Design the middle section of a small servo's body. It holds motor, shaft ends and control board between two covers. Datum: output axis, z towards the output, x towards the motor, in mm.

Outline 45.22x24.72 from x -10.11, near corners cut 2.7; seams at z 8.5 and -4.5. Ball bearing 13x3.5 at (0,0), rear face z -3.1. Ball bearing 5x1.5 at (18.87,4.39) and bush 3x2.1 with 4x0.4 flange at (20.43,-3.87), fronts at z 5.3. Bush 4.5x3.4 at (11.00,-3.36), front z 0.5. Motor 16 across at (25.5,0), face z 3.1, pilot 5, M1.6 screws at y ±5. Output gear 17.95 across, from z 0.7.

M2 case screws: (-7,±9.3), (32.75,±10). Dowels 2x5, both seams: (-4.2,10.3), (33.2,-6.9). Board front z -8, M1.6 screws (7.4,±8.4); plugs push it near (14,±5.5).

At stall the 13 mm bearing and 4.5 mm bush are forced apart by 370 and 470 N. Motor heat must escape. 5,000 yearly.

The shaft positions matter most, so all bearing and bush seats, the motor pilot and the front dowel holes are cut from the gear side in one set-up. The piece is milled from 6061-T6 and black anodised; aluminium also carries the motor's heat.

A deck 2.1 mm thick separates motor and gears. The output gear drops beside it into a well of 9.25 mm radius, which leaves 0.27 mm round its tips. The 13 mm bearing stops on a lip with an 11 mm opening, so only its outer ring touches. Its boss runs into that of the 4.5 mm bush, which ties the two against the force between them.

The motor sits in a 16.2 mm sleeve with a wall of 1 mm at its thinnest. Only the pilot locates it; the 0.1 mm gap is for heat-conducting paste.

Two tapped posts hold the board. Three plain rests support it, two of them near the plugs. Dowel holes are blind, reamed 3 mm deep, so the dowels stay captive.

CAD program (build123d, mm):

```python
"""Middle case."""

from collections import namedtuple
from math import acos, atan2, cos, degrees, dist, radians, sin, tan
from build123d import *

def polar(radius, angle, centre=(0, 0)):
    return centre[0] + radius * cos(radians(angle)), centre[1] + radius * sin(radians(angle))


def bearing_of(a, b):
    """The direction from a to b, in degrees."""
    return degrees(atan2(b[1] - a[1], b[0] - a[0]))


def both_sides(x, y):
    return [(x, y), (x, -y)]


LENGTH = 45.22
WIDTH = 24.72
NEAR_END = -10.11
FAR_END = NEAR_END + LENGTH
NEAR_CHAMFER, CORNER_R = 2.7, 2
FRONT_SEAM, REAR_SEAM = 8.5, -4.5
EDGE, SEAM_EDGE = 0.2, 0.1
NEAR_SCREWS, FAR_SCREWS = both_sides(-7, 9.3), both_sides(32.75, 10)
CASE_SCREWS = NEAR_SCREWS + FAR_SCREWS
COUNTERBORE_D = 4
SCREW_HOLE_D = 2.3
Thread = namedtuple("Thread", "d pitch tapped drilled", defaults=[None])
POST_THREAD = Thread(1.6, 0.35, 3.6, 4.3)
MOUTH = 0.1  # countersink at tapped holes
NEAR_DOWEL, FAR_DOWEL = (-4.2, 10.3), (33.2, -6.9)
DOWELS = [NEAR_DOWEL, FAR_DOWEL]
DOWEL_D = 2
DOWEL_SET = 3
REAM_ROOM, REAM_STOCK = 0.6, 0.15  # a hole goes this far past the reamer's end, and is this much under its size
REAM_PILOT_D = DOWEL_D - REAM_STOCK
Stage = namedtuple("Stage", "module pinion wheel addendum backlash z0 z1")  # z0 to z1: the wheel's face
FIRST = Stage(0.3, 9, 44, 0.9, 0.03, 5.55, 6.35)
SECOND = Stage(0.3, 9, 47, 0.9, 0.03, 9.9, 11.2)
THIRD = Stage(0.3, 12, 51, 0.95, 0.025, 6.6, 9.65)
LAST = Stage(0.5, 11, 35, 0.95, 0.02, 0.7, 6.35)


def centres(stage):
    return stage.module * (stage.pinion + stage.wheel) / 2


OUTPUT_AT, MOTOR_AT = (0, 0), (25.5, 0)
FIRST_AT = polar(centres(FIRST), 146.5, MOTOR_AT)
THIRD_AT = polar(centres(LAST), -17)
SPAN = dist(THIRD_AT, FIRST_AT)
SPREAD = degrees(acos((SPAN**2 + centres(THIRD) ** 2 - centres(SECOND) ** 2) / (2 * SPAN * centres(THIRD))))
SECOND_AT = polar(centres(THIRD), bearing_of(THIRD_AT, FIRST_AT) - SPREAD, THIRD_AT)
LEAD_IN, BUSH_PROUD = 0.3, 0.1
DECK_BUSH = FIRST.z0 - 0.25
Bush = namedtuple("Bush", "bore d length press flange_d", defaults=[0])
SMALL_BUSH = Bush(2, 3, 2.1, 0.016, 4)  # second shaft, 150 N and 43 MPa at stall
LONG_BUSH = Bush(3, 4.5, 3.4, 0.02)  # third shaft's rear, 470 N and 51 MPa
FLANGE, FLANGE_ROOM_D = 0.4, 4.2
NOSE = 0.5  # a plain bush's thinner end leads it in, and reaches the floor past the reamer's end
Bearing = namedtuple("Bearing", "bore d width inner_ring_d outer_ring_bore relief_d z")
REAR_BEARING = Bearing(6, 13, 3.5, 7.8, 11.2, 11, -3.1)  # 686, static rating 440 N: 370 N at stall
DECK_BEARING = Bearing(2, 5, 1.5, 2.9, 4.1, 4.4, DECK_BUSH - 1.5)  # 682, 50 N: 21 N from the first shaft
BEARING_RELIEF = 0.15
BEARING_PRESS = 0.005
MOTOR_FACE = 3.1
MOTOR_PILOT_D = 5
MOTOR_HOLE_R = 5
MOTOR_SCREWS = both_sides(MOTOR_AT[0], MOTOR_HOLE_R)
SMALL_HOLE_D, SMALL_HEAD_D, SMALL_HEAD = 1.9, 3.6, 1.3  # for M1.6 pan heads
MOTOR_SCREW_SEAT = DECK_BUSH - SMALL_HEAD
WALL = 1
FILLET = 1.6
COLUMN_R = 2
LARGE_BOSS_R = 3.4
DECK = DECK_BUSH - BUSH_PROUD
WEB = REAR_BEARING.z + REAR_BEARING.width
WEB_BACK, BEARING_BOSS_END = -0.7, -3.9
WELL_END, GEAR_ROOM_R = 15.3, 9.25  # the output gear's well reaches this far along the case, and into its end wall
DECK_HOLE_END = MOTOR_FACE - 0.6  # the holes through the deck end in the motor's sleeve
SLEEVE_D = 16.2  # clear of the can, which only its pilot locates; heat-conducting paste fills the gap
POSTS, POST_D = both_sides(7.4, 8.4), 3.8
REST, REST_D = (-7, 0), 2.4
SOCKET_RESTS, SOCKET_REST_D = both_sides(16.5, 6.7), 2  # they take the push of a plug
BOARD_FRONT = -8


def at(z, sketch):
    return Pos(Z=z) * sketch


def kinks(sketch):
    """The vertices at which an outline has a corner."""
    ends = [(edge @ t, edge % t) for edge in sketch.edges() for t in (0, 1)]
    ways = {vertex: [way for place, way in ends if (place - Vector(vertex)).length < 1e-4] for vertex in sketch.vertices()}
    return ShapeList(vertex for vertex, (a, b) in ways.items() if a.cross(b).length > 0.01)


def band(x0, x1, width=2 * WIDTH):
    """All between two places along the case."""
    with BuildSketch() as strip:
        with Locations(((x0 + x1) / 2, 0)):
            Rectangle(x1 - x0, width)
    return strip.sketch


def land(points, radius):
    """A boss round the given points, which may run out through a wall."""
    with BuildSketch() as boss:
        with Locations(points):
            Circle(radius)
        for a, b in zip(points, points[1:]):
            with Locations(Location(((a[0] + b[0]) / 2, (a[1] + b[1]) / 2), bearing_of(a, b))):
                Rectangle(dist(a, b), 2 * radius)
    return boss.sketch


def wall_boss(place, radius):
    """A boss that stands against the nearer side wall."""
    return land([place, (place[0], 2 * place[1])], radius)


def case_outline():
    with BuildSketch() as outline:
        add(band(NEAR_END, FAR_END, WIDTH))
        chamfer(outline.vertices().group_by(Axis.X)[0], NEAR_CHAMFER)
        fillet(outline.vertices(), CORNER_R)
    return outline.sketch


def room(wall=WALL, column=COLUMN_R, corner=FILLET):
    """The inside of the case: its walls, with a column in each corner for the screws and dowels."""
    with BuildSketch() as inside:
        add(band(NEAR_END + wall, FAR_END - wall, WIDTH - 2 * wall))
        with BuildSketch(mode=Mode.SUBTRACT):
            for screw in CASE_SCREWS:
                end, side = 2 * (FAR_END if screw[0] > 0 else NEAR_END), 2 * screw[1]
                held = sorted([screw] + [p for p in DOWELS if dist(p, screw) < 2 * COUNTERBORE_D], key=lambda p: abs(p[1]))
                corners = [(end, held[0][1]), *held, (held[-1][0], side), (end, side)]
                Polygon(*corners[:: 1 if end * side < 0 else -1], align=None)
            offset(amount=column)
    return pocket(inside.sketch, corner=corner)


def pocket(outline, *bosses, islands=(), corner=FILLET):
    """What bosses at the walls leave of an outline, with the corners that a cutter gives; islands stand free in it."""
    with BuildSketch() as left:
        add(outline)
        for boss in bosses:
            add(boss, mode=Mode.SUBTRACT)
        offset(amount=-corner)
        offset(amount=corner)
        for island in islands:
            add(island, mode=Mode.SUBTRACT)
    return left.sketch


def bearing_boss(bearing):
    return land([OUTPUT_AT], bearing.d / 2 + WALL)


def tied_bosses(*lands):
    """Bosses that run into each other, with the cutter's radius between them."""
    with BuildSketch() as boss:
        for part in lands:
            add(part)
        fillet(kinks(boss), FILLET)
    return boss.sketch


def bearing_and_rib(bearing):
    """The bearing's boss, tied to the third shaft's: the last mesh pushes them apart."""
    return tied_bosses(bearing_boss(bearing), land([OUTPUT_AT, THIRD_AT], LARGE_BOSS_R))


def gear_rooms():
    """The middle case's inside from the front seam backward, as (outline, floor): over the deck, and the output gear's well."""
    return [(outline + land([OUTPUT_AT], GEAR_ROOM_R), floor) for outline, floor in ((room(), DECK), (pocket(room(), band(WELL_END, FAR_END)), WEB))]


def board_rooms():
    """The middle case's inside from the rear seam forward, as (outline, floor)."""
    bosses = [land([MOTOR_AT], SLEEVE_D / 2 + WALL), band(MOTOR_AT[0], FAR_END), land([REST, (NEAR_END, 0)], REST_D / 2)]
    bosses += [wall_boss(place, POST_D / 2) for place in POSTS] + [land([place, MOTOR_AT], SOCKET_REST_D / 2) for place in SOCKET_RESTS]
    ribs = [bearing_and_rib(REAR_BEARING), band(NEAR_END, NEAR_DOWEL[0]), land([POSTS[1], (POSTS[1][0], THIRD_AT[1])], POST_D / 2)]
    ribs += [land([place, OUTPUT_AT], WALL) for place in POSTS] + [land([THIRD_AT, MOTOR_AT], LARGE_BOSS_R)]
    return [(pocket(room(), *bosses), BEARING_BOSS_END), (pocket(room(), *bosses, *ribs), WEB_BACK)]


def posts():
    with BuildSketch() as tops:
        for places, d in ((POSTS, POST_D), ([REST], REST_D), (SOCKET_RESTS, SOCKET_REST_D)):
            with Locations(places):
                Circle(d / 2)
    return tops.sketch


DOWN = (Align.CENTER, Align.CENTER, Align.MAX)


def section(points):
    """Half a section about Z, from (diameter, z) points."""
    with BuildSketch(Plane.XZ) as half:
        Polygon(*[(d / 2, z) for d, z in points], align=None)
    return half.sketch


def turned(points):
    with BuildPart() as round_body:
        revolve(section(points), Axis.Z)
    return round_body.part


def drill_point(d):
    return d / 2 / tan(radians(59))


def tapped(thread, mouth=MOUTH):
    core, d = thread.d - thread.pitch, thread.d
    return turned([(0, 0), (d + 2 * mouth, 0), (d, -mouth), (d, -thread.tapped), (core, -thread.tapped), (core, -thread.drilled), (0, -thread.drilled - drill_point(core))])


def reamed(d, depth, pilot=REAM_PILOT_D, mouth=EDGE):
    drilled = depth + REAM_ROOM
    return turned([(0, 0), (d + 2 * mouth, 0), (d, -mouth), (d, -depth), (pilot, -depth), (pilot, -drilled), (0, -drilled - drill_point(pilot))])


def seat(d, depth, mouth=EDGE):
    return turned([(0, 0), (d + 2 * mouth, 0), (d, -mouth), (d, -depth), (0, -depth)])


def bearing_seat_d(bearing):
    return bearing.d - BEARING_PRESS


def stepped_seat(d, depth, relief_d, relief):
    return turned([(0, 0), (d + 2 * EDGE, 0), (d, -EDGE), (d, -depth), (relief_d, -depth), (relief_d, -depth - relief), (0, -depth - relief)])


def bearing_seat(bearing, relief=BEARING_RELIEF, proud=0):
    """With a relief under the inner ring."""
    return stepped_seat(bearing_seat_d(bearing), bearing.width - proud, bearing.relief_d, relief)


def bush_seat(bush):
    return stepped_seat(bush.d, bush.length - BUSH_PROUD - NOSE, bush.d - REAM_STOCK, NOSE)


def flanged_seat():
    """For the small bush, which stops on its flange."""
    step = FLANGE - BUSH_PROUD
    with BuildPart() as hole:
        Cylinder(FLANGE_ROOM_D / 2, step, align=DOWN)
        with Locations((0, 0, -step)):
            add(reamed(SMALL_BUSH.d, SMALL_BUSH.length, SMALL_BUSH.d - REAM_STOCK, MOUTH))
    return hole.part


def from_front(z, *places):
    return [Location((x, y, z)) for x, y in places]


def from_rear(z, *places):
    return [Location((x, y, z), (180, 0, 0)) for x, y in places]


def front_edges(builder):
    return builder.faces().filter_by(Plane.XY).group_by(Axis.Z)[-1].edges()


def rear_edges(builder):
    return builder.faces().filter_by(Plane.XY).group_by(Axis.Z)[0].edges()


with BuildPart() as case:
    extrude(at(REAR_SEAM, case_outline()), FRONT_SEAM - REAR_SEAM)
    chamfer(front_edges(case) + rear_edges(case), SEAM_EDGE)
    for outline, floor in gear_rooms():
        extrude(at(floor, outline), FRONT_SEAM - floor, mode=Mode.SUBTRACT)
    for outline, floor in board_rooms():
        extrude(at(REAR_SEAM, outline), floor - REAR_SEAM, mode=Mode.SUBTRACT)
    extrude(at(BOARD_FRONT, posts()), REAR_SEAM - BOARD_FRONT)
    with Locations(from_rear(REAR_SEAM, MOTOR_AT)):
        add(seat(SLEEVE_D, MOTOR_FACE - REAR_SEAM, LEAD_IN), mode=Mode.SUBTRACT)
        Hole(MOTOR_PILOT_D / 2)
    with Locations(from_front(DECK, *MOTOR_SCREWS)):
        CounterBoreHole(SMALL_HOLE_D / 2, SMALL_HEAD_D / 2, DECK - MOTOR_SCREW_SEAT)
    with Locations(from_front(WEB, OUTPUT_AT)):
        add(bearing_seat(REAR_BEARING, REAR_BEARING.z - BEARING_BOSS_END), mode=Mode.SUBTRACT)
    with Locations(from_front(DECK, FIRST_AT)):
        add(bearing_seat(DECK_BEARING, DECK_BEARING.z - DECK_HOLE_END, BUSH_PROUD), mode=Mode.SUBTRACT)
    with Locations(from_front(DECK, SECOND_AT)):
        add(flanged_seat(), mode=Mode.SUBTRACT)
    with Locations(from_front(WEB, THIRD_AT)):
        add(bush_seat(LONG_BUSH), mode=Mode.SUBTRACT)
    with Locations(from_front(FRONT_SEAM, *CASE_SCREWS)):
        Hole(SCREW_HOLE_D / 2)
    with Locations(from_front(FRONT_SEAM, *DOWELS) + from_rear(REAR_SEAM, *DOWELS)):
        add(reamed(DOWEL_D, DOWEL_SET), mode=Mode.SUBTRACT)
    with Locations(from_rear(BOARD_FRONT, *POSTS)):
        add(tapped(POST_THREAD), mode=Mode.SUBTRACT)

result = case.part
```
